Carry a radiator thermostat's sensor and dial along its fixed base; 500,000 a year. Heights run from the valve's seat.

Base thread: right-hand, two starts, lead 6.6, diameters 33 and 35.8, grooves 1.4 wide at the root and 2.1 at the crest, from 30.4 to 41. Travel is 3.1 down and 1.8 up. A 1.8 mm wire ring at 28.35 springs open to 37.7 mm and must be closed to 36.6.

The sensor is 32.2 mm across. Its rim, 33.4 mm, is at 48, and its crown, of radius 55, at 81. It pushes outward with 140 N and needs room air.

The dial has two opposed groups of three keys, 1.4 wide, 9° apart, 39.8 mm across inside, from 32.5 up. It goes on in 9° steps, up to 45° either way, and has opposed slots at 56.1 to 58.3 to hold it. Its loads: 1 Nm, 100 N sideways.

Air and strength compete here, so only two bars run from the base ring to the sensor's crown, and the sides between them stay open. The bars are 2.1 mm thick at the crown, and 12 mm wide and 1.4 mm thick at the root; 140 N stretches them there with about 4 MPa. The cap that ties them stands 0.2 mm clear of the crown, so the load goes straight into the bars.

The part is moulded in PA6-GF30. Its thread is two 90° segments with pointed ends. The mould reaches them through the open sides, so no core has to unscrew.

A cone at the mouth, 39 mm wide, closes the wire ring as the base is screwed in. Thirteen slots on each side, 9° apart, take the dial's three keys in eleven positions. Their mouths are flared so that the keys find them.

Four clips hold the sensor's rim. Two hooks, 13 mm wide with 1.5 mm barbs, catch in the dial's slots and help to keep it from tilting.

CAD program (CadQuery, mm):

```python
"""Cage."""

import math
import cadquery as cq

PLAY, FIT = 0.3, 0.1  # a side, between moulded pieces that move, and that are snapped together
BODY_R = 16.5
LEAD, STARTS, THREAD_DEPTH, ROOT_W, TIP_W = 6.6, 2, 1.4, 1.9, 1.15
TOOTH_Z, TOOTH_ARC, TOOTH_NOSE = 36, 90, 2
CREST_R = BODY_R + THREAD_DEPTH
CUP_R = 16.1
CUP_Z = 48
CUP_TOP = 81
CUP_ROUND = 4
CROWN_R = 55
RIM_R = 16.7
CAGE_Z, CAGE_RING_TOP, CAGE_R, CAGE_WALL, CAGE_HOLE, CAP_R, CAP_GAP = 24.1, 38, 20.6, 2.1, 9.5, 12.8, 0.2
CAGE_BORE, CONE_R, CONE_L = CREST_R + PLAY, 19.5, 1.6  # the cone at its mouth closes the spring ring
BAR_W, BAR_KNEE, SPLINE_W, SPLINE_R, SPLINE_Z, SPLINE_MOUTH = 12, 45.5, 1.8, 19.6, 32.5, 2.6
SPLINE_PITCH, CALIBRATION = 9, 45  # the handwheel goes on in steps of 0.8 K, up to 4 K (0.8 mm) either way
CLIP_ANGLES, CLIP_W, CLIP_T, CLIP_R = (57, 123, 237, 303), 3.4, 1, 16.05
CLIP_Z, CLIP_TOP = CUP_Z - 0.4, CUP_Z + 1.2
HOOK_W, HOOK_R, HOOK_BARB = 13, 19.8, 1.5  # with the keys' ends, the hooks keep the handwheel from tilting
SEAM_R = 27.6
NOSE_Z = 83.7
VENT_Z = 57.2
VENT_W = 2.2
KEY_ANGLES = [side + step for side in (90, 270) for step in (-SPLINE_PITCH, 0, SPLINE_PITCH)]  # ribs that stand in the cage's splines
HOOK_Z = VENT_Z - VENT_W / 2 + FIT


def rise(length, degrees=0.6):
    """What a draft or slope adds over a length."""
    return length * math.tan(math.radians(degrees))


def around(piece, angles):
    """Copies of a piece, turned about z to the angles."""
    copies = [piece.rotate((0, 0, 0), (0, 0, 1), angle).val() for angle in angles]
    return cq.Workplane(obj=cq.Compound.makeCompound(copies))


def turned(points, arc=360):
    """An (r, z) outline revolved about z: a ring, or a sector centred on +x."""
    ring = cq.Workplane("XZ").polyline(points).close().revolve(arc, (0, 0, 0), (0, 1, 0))
    return ring.rotate((0, 0, 0), (0, 0, 1), -arc / 2)


def band(r0, r1, z0, z1, arc=360):
    return turned([(r0, z0), (r1, z0), (r1, z1), (r0, z1)], arc)


def spoke(r0, r1, width, z0, z1, draft=0.6):
    """A radial bar along x, so wide at z0, and narrowing toward z1."""
    narrow = width / 2 - rise(abs(z1 - z0), draft)
    return (
        cq.Workplane("YZ", origin=(r0, 0, 0))
        .polyline([(-width / 2, z0), (width / 2, z0), (narrow, z1), (-narrow, z1)])
        .close()
        .extrude(r1 - r0)
    )


def fingers(points, width, z0, z1, angles, draft=0.6):
    """Pieces of a ring, cut to the width of such bars."""
    finger = turned(points, 120).intersect(spoke(1, SEAM_R, width, z0, z1, draft))
    return around(finger, angles)


def helical(points, z, arc):
    """An outline (r, height) swept along the setting thread, which passes +x at z; one for each start."""
    helix = cq.Wire.makeHelix(LEAD, LEAD * arc / 360, BODY_R)
    ridge = cq.Workplane("XZ").polyline(points).close().sweep(helix, isFrenet=True)
    ridges = around(ridge, [360 * k / STARTS - arc / 2 for k in range(STARTS)])
    return ridges.translate((0, 0, z - LEAD * arc / 720))


def crowned(wall, grow):
    """A round body that stands on the sensor's crown at z = 0, grown by so much; its wall runs on through the (r, z) points."""
    r = CUP_R + grow
    knuckle = (r, CROWN_R - math.sqrt((CROWN_R + grow)**2 - r**2))
    middle = (r / 2, CROWN_R - math.sqrt((CROWN_R + grow)**2 - (r / 2)**2))
    outline = cq.Sketch().arc((0, -grow), middle, knuckle)
    for point in (*wall, (0, wall[-1][1])):
        outline = outline.segment(point)
    outline = (
        outline.close()
        .assemble()
        .vertices(cq.selectors.NearestToPointSelector((*knuckle, 0)))
        .fillet(CUP_ROUND + grow)
    )
    return cq.Workplane("XZ").placeSketch(outline).revolve(360, (0, 0, 0), (0, 1, 0))


def cage_dome(grow, r):
    """The room in the cage above its ring, or grown by the wall its outside; r: the radius at the ring."""
    dome = crowned([(r - FIT, CUP_TOP - BAR_KNEE), (r, CUP_TOP - CAGE_RING_TOP)], grow)
    return dome.rotate((0, 0, 0), (1, 0, 0), 180).translate((0, 0, CUP_TOP))


def cage_room():
    """The cap stands clear of the sensor's crown, so that the load goes straight into the bars."""
    dome = cage_dome(0, CAGE_BORE)
    return dome.union(dome.translate((0, 0, CAP_GAP)).intersect(band(0, CAP_R, CUP_Z, NOSE_Z)))


def cage_bars():
    return spoke(-CAGE_R, CAGE_R, BAR_W, CAGE_RING_TOP, NOSE_Z).rotate((0, 0, 0), (0, 0, 1), 90)


def thread_teeth():
    """The cage's two segments of the setting thread, pointed at both ends."""
    point = (
        cq.Workplane("YZ", origin=(BODY_R - 1, 0, 0))
        .polyline([(0, 0.3), (-TOOTH_NOSE, ROOT_W / 2), (-TOOTH_NOSE, ROOT_W), (0, ROOT_W)])
        .close()
        .extrude(CAGE_R - BODY_R)
        .mirror("XY", union=True)
    )
    teeth = helical([(CAGE_BORE + 0.4, -ROOT_W / 2 - 0.1), (CAGE_BORE + 0.4, ROOT_W / 2 + 0.1), (BODY_R + PLAY, TIP_W / 2), (BODY_R + PLAY, -TIP_W / 2)], 0, TOOTH_ARC)
    end = (
        point.translate((0, FIT, 0))
        .rotate((0, 0, 0), (0, 0, 1), TOOTH_ARC / 2)
        .translate((0, 0, LEAD * TOOTH_ARC / 720))
    )
    for side in (0, 180):
        for flip in (0, 180):
            teeth = teeth.cut(end.rotate((0, 0, 0), (1, 0, 0), flip).rotate((0, 0, 0), (0, 0, 1), side))
    return teeth.translate((0, 0, TOOTH_Z))


slots = sorted({angle + step for angle in KEY_ANGLES for step in range(-CALIBRATION, CALIBRATION + 1, SPLINE_PITCH)})
slot = [(SPLINE_R + FIT, SPLINE_Z), (CAGE_R + 1, SPLINE_Z), (CAGE_R + 1, CAGE_RING_TOP), (SPLINE_R, CAGE_RING_TOP)]

# Two bars that back the sensor, tied by a cap: the sides stay open to the air
cage = (
    cage_bars()
    .union(band(0, CAP_R, CUP_Z, NOSE_Z))
    .intersect(cage_dome(CAGE_WALL, SPLINE_R))
    .cut(cage_room())
    .cut(band(0, CAGE_HOLE, CUP_Z, NOSE_Z))
)

# Ring with the cone for the spring ring, flared splines for the handwheel, and the thread
cage = (
    cage.union(turned([(CONE_R, CAGE_Z), (CAGE_R, CAGE_Z), (CAGE_R - 0.15, CAGE_RING_TOP), (CAGE_BORE, CAGE_RING_TOP), (CAGE_BORE + 0.12, CAGE_Z + CONE_L)]))
    .cut(fingers(slot, SPLINE_W, CAGE_RING_TOP, SPLINE_Z, slots))
    .cut(fingers(slot, SPLINE_MOUTH, CAGE_RING_TOP, CAGE_RING_TOP - 1, slots, draft=30))
    .union(thread_teeth())
)

# Clips under the sensor's rim, and hooks that catch in the handwheel's first vents
clip = [(CAGE_BORE, CAGE_RING_TOP), (CAGE_BORE + CLIP_T + FIT, CAGE_RING_TOP), (CAGE_BORE + CLIP_T - FIT, CLIP_Z - 0.8), (RIM_R + 1.2, CLIP_TOP), (RIM_R + 0.15, CLIP_TOP), (RIM_R + FIT, CLIP_Z),
        (CLIP_R, CLIP_Z), (CLIP_R, CLIP_Z - 0.5), (CAGE_BORE - FIT, CLIP_Z - 2.4)]
hook = [(CAGE_BORE, CAGE_RING_TOP), (HOOK_R, CAGE_RING_TOP), (HOOK_R, HOOK_Z), (HOOK_R + HOOK_BARB, HOOK_Z), (HOOK_R + HOOK_BARB, HOOK_Z + 0.5),
        (HOOK_R, HOOK_Z + 2), (CAGE_BORE + 0.25, HOOK_Z + 2)]
cage = (
    cage.union(fingers(clip, CLIP_W, CAGE_RING_TOP, CLIP_TOP, CLIP_ANGLES))
    .union(fingers(hook, HOOK_W, CAGE_RING_TOP, NOSE_Z, (0, 180)))
)

result = cage
```
